An above-elbow prosthetic arm hangs on this outer shell, which is shaped to each patient's scan; 150 are needed a year. Measured down from the elbow's joint face, an aluminium ring ends at 23 mm and has a 62 mm bore from there up to 13.5 mm; six 2.5 mm thread-forming screws come down through it on a 33.6 mm radius and reach 30 mm. A separate inner socket is held by two M4 screws from the sides, 115 mm down and 35 mm forward of the axis, and a coil of leads 45 mm across must pass through the middle. The mouth crosses the axis 118 mm down, tilted 15° and lower in front, and carries a shoulder harness of 25 mm webbing in front and behind. The elbow can put 65 N m on the joint, and the shell is worn daily against clothing.

Every shell differs, so it is printed in PA12 powder straight from the scan, without a mould.

The wall is 2.5 mm. On a section of about 40 mm radius, 65 N m gives only 65,000 / (π × 40² × 2.5) = 5 MPa.

The joint to the ring is the critical place. Here the shell closes to a thick collar with a 56.6 mm bore for the leads. A 61.7 mm spigot stands 9.2 mm up in the ring's bore, with 0.3 mm across for glue. Under the ring the collar is 8 mm thick, which gives the six screws their material. If the glue held nothing, the worst screw would pull 2 × 65 / (6 × 0.0336) = 645 N, so bond and screws work together.

Two 10 mm bosses give the side screws flat seats. The strap loops are printed on: openings 26 mm wide and at least 2.5 mm deep behind bars 3.5 mm thick. The bars stand 6 mm out at their middle, and sharp edges on them or on the mouth would fray webbing and sleeves. Each loop is therefore shaped like a staple, with all its edges rounded to 1 mm, and so is the mouth's outer edge.

The part in build123d (millimetres):

```python
"""Outer socket."""

import functools
import math
from collections import namedtuple
from build123d import *

Bore = namedtuple("Bore", "at along d depth tap sink ream", defaults=(0, 0, False))  # tap: length of the thread; sink: width of the countersink
PITCH = {1.6: 0.35, 2: 0.4, 2.5: 0.45, 3: 0.5, 4: 0.7, 5: 0.8}
FORMING_SCREW = 2.5
CLEAR = {1.6: 1.8, 2: 2.2, 2.5: 2.7, 3: 3.4, 4: 4.3, 5: 5.1}
ROOM = 0.3
DOWN = (0, 0, -1)


def sin(degrees):
    return math.sin(math.radians(degrees))


def cos(degrees):
    return math.cos(math.radians(degrees))


def polar(radius, angle, centre=(0, 0)):
    return centre[0] + radius * cos(angle), centre[1] + radius * sin(angle)


def piloted(at, along, screw, depth):
    """The hole for a screw that forms its own thread in plastic."""
    return Bore(at, along, 0.8 * screw, depth)


HINGE_HEIGHT = 145
HINGE_X = 38
TURNTABLE_TILT, TURNTABLE_BACK, TURNTABLE_BELOW = 15, 22.5, 25.7
SOCKET = [(-150, -7, 103, 53, 48, 0, 0), (-103, -19, 83, 48, 32, 0, 0), (-48, -30, 57, 40, 13, 0, 0), (-31, -36.3, 43, 37.5, 3, 0, 0), (-23, -36.5, 36.5, 36.5, 0, 0, 0)]
SOCKET_WALL = 2.5
SOCKET_SCREWS = (35, -115)
SOCKET_SEAT = 49.7
SOCKET_BOSS = 10
STRAP_LOOP, STRAP_SLOT = (33, 6, (8, 15)), (26, 2.5)  # for the 25 mm webbing of a shoulder harness: width, height, ends above the mouth
STRAP_BEND, STRAP_FOOT = 3, -8  # radius of a loop's middle line; where its feet end, under the shell's outside
EDGE_ROUND = 1  # of the strap loops and the mouth, against webbing and clothing
KNURL = (-23, -13.3)
RING_SEAT, SOCKET_COLLAR = (62, -13.5), (56.6, -32.5)  # the socket's thick collar (bore, end) is glued up into the ring's seat, and screwed to it
RING_SCREWS = [polar(33.6, way) for way in range(30, 360, 60)]  # they come down through the ring
ARM = Pos(0, 0, HINGE_HEIGHT)
ELBOW = ARM * Pos(HINGE_X, 0, 0)
TILTED = Rot(0, -TURNTABLE_TILT, 0) * Pos(-TURNTABLE_BACK, 0, -TURNTABLE_BELOW)
TURNTABLE = ELBOW * TILTED


def side(at=(0, 0), left=0, turn=0):
    """The place of a piece that lies in the side view, with its z to the left."""
    return Pos(at[0], -left, at[1]) * Rot(90, 0, turn)


def facing(at, way):
    return Plane(origin=at, z_dir=way).location


def block(x, y, z):
    return Solid.make_box(x[1] - x[0], y[1] - y[0], z[1] - z[0], Plane(origin=(x[0], y[0], z[0])))


def rod(place, d, start, end):
    return Solid.make_cylinder(d / 2, end - start, Plane(place * Pos(0, 0, start)))


def drilled(*bores):
    """Takes drilled holes out of the piece in hand, each with its thread's length, countersink and drill point."""
    for b in bores:
        core = b.d - PITCH[b.d] if b.tap else b.d
        mouth = [(b.sink, 0.5), (b.sink, 0), (b.d, (b.d - b.sink) / 2)] if b.sink else [(b.d, 0.5)]
        corners = [(0, 0.5), *mouth, *([(b.d, -b.tap), (core, -b.tap)] if b.tap else []), (core, -b.depth), (0, -b.depth - 0.3 * core)]
        drill = Solid.revolve(Face(Wire.make_polygon([(d / 2, 0, z) for d, z in corners])), 360, Axis.Z)
        add(facing(b.at, -Vector(b.along)) * drill, mode=Mode.SUBTRACT)


ROUND = [(1, 0), (1, 0.331), (0.866, 0.631), (0.631, 0.866), (0.331, 1), (0, 1)]  # a quarter of a section, from round to nearly square
SQUARE = [(1, 0), (1, 0.8), (1, 1), (1, 1), (0.8, 1), (0, 1)]


def limb_section(z, back, front, half, mid, full_front, full_back):
    quarters = (front, full_front, 1, 1), (back, full_back, 1, -1), (back, full_back, -1, 1), (front, full_front, -1, -1)
    return Wire([Edge.make_bezier(*[(mid + (x - mid) * (a + (c - a) * full), hand * half * (b + (d - b) * full), z) for (a, b), (c, d) in zip(ROUND, SQUARE)][::way]) for x, full, hand, way in quarters])


def limb(rows, wall=0, count=30):
    """A smooth body through rows, on curves that never overshoot them; with a wall, the room inside it."""
    steps = [b[0] - a[0] for a, b in zip(rows, rows[1:])]
    rates = [[(v - u) / h for u, v in zip(a, b)] for a, b, h in zip(rows, rows[1:], steps)]
    slopes = [rates[0], *([2 * p * q / (p + q) if p * q > 0 else 0 for p, q in zip(a, b)] for a, b in zip(rates, rates[1:])), rates[-1]]
    rows = [(r[0], *(r[k] + way * wall * math.hypot(1, s[k]) for k, way in ((1, 1), (2, -1), (3, -1))), *r[4:]) for r, s in zip(rows, slopes)]
    sections = []
    for n in range(count):
        s, k = n * sum(steps) / (count - 1), 0
        while k < len(steps) - 1 and s > steps[k]:
            s, k = s - steps[k], k + 1
        t, h = s / steps[k], steps[k]
        sections.append(limb_section(*[(1 + 2 * t) * (1 - t) ** 2 * a + t * (1 - t) ** 2 * h * p + t * t * (3 - 2 * t) * b + t * t * (t - 1) * h * q for a, b, p, q in zip(rows[k], rows[k + 1], slopes[k], slopes[k + 1])]))
    return Solid.make_loft(sections)


@functools.cache
def socket_body(wall=0):
    return limb(SOCKET, wall, 16)


def floor(start, end, wide=200):
    return TURNTABLE.inverse() * block((-200, 200), (-wide / 2, wide / 2), (start, end))


def skin_point(height, way):
    """Where the shell's outside lies at that height above the mouth, in front (1) or behind (-1)."""
    line = Plane(TURNTABLE.inverse() * Pos(0, 1, height))  # just beside the middle, where two faces meet
    skin = max((at for at, _ in socket_body().find_intersection_points(Axis(line.origin, line.x_dir))), key=lambda at: way * at.X)
    return Vector(skin.X, 0, skin.Z)


def make_strap_loop(way):
    """A staple with rounded edges that stands square on the shell, in front (1) or behind (-1)."""
    (wide, out, ends), (slot, gap) = STRAP_LOOP, STRAP_SLOT
    low, top = [skin_point(height, way) for height in ends]
    x, y = (wide + slot) / 4, (out + gap) / 2
    with BuildPart() as loop:
        with BuildLine():
            FilletPolyline((-x, STRAP_FOOT), (-x, y), (x, y), (x, STRAP_FOOT), radius=STRAP_BEND)
        with BuildSketch(Plane(origin=(-x, STRAP_FOOT, 0), x_dir=(1, 0, 0), z_dir=(0, 1, 0))):
            RectangleRounded(out - gap, ends[1] - ends[0], EDGE_ROUND)
        sweep()
    return Plane(origin=(low + top) / 2, x_dir=(0, 1, 0), z_dir=(low - top) * way).location * loop.part


with BuildPart() as socket:
    add(socket_body())
    add(floor(-99, 0), mode=Mode.SUBTRACT)
    fillet(socket.faces().sort_by(Axis.Z)[0].edges(), EDGE_ROUND)  # the mouth's outer edge, while the body is still solid
    add([make_strap_loop(way) for way in (1, -1)])  # the shell's room, taken out below, cuts their feet flush
    add(rod(side(SOCKET_SCREWS), SOCKET_BOSS, -SOCKET_SEAT, SOCKET_SEAT))
    add(rod(Pos(), RING_SEAT[0] - ROOM, KNURL[0], RING_SEAT[1] - ROOM))
    add(socket_body(SOCKET_WALL) & block((-120, 120), (-99, 99), (SOCKET[0][0] + 1, SOCKET_COLLAR[1])), mode=Mode.SUBTRACT)
    add([rod(Pos(), SOCKET_COLLAR[0], SOCKET_COLLAR[1] - 1, 0), rod(side(SOCKET_SCREWS), CLEAR[4], -60, 60)], mode=Mode.SUBTRACT)
    drilled(*[piloted((*at, KNURL[0]), DOWN, FORMING_SCREW, 7.9) for at in RING_SCREWS])

result = socket.part
```
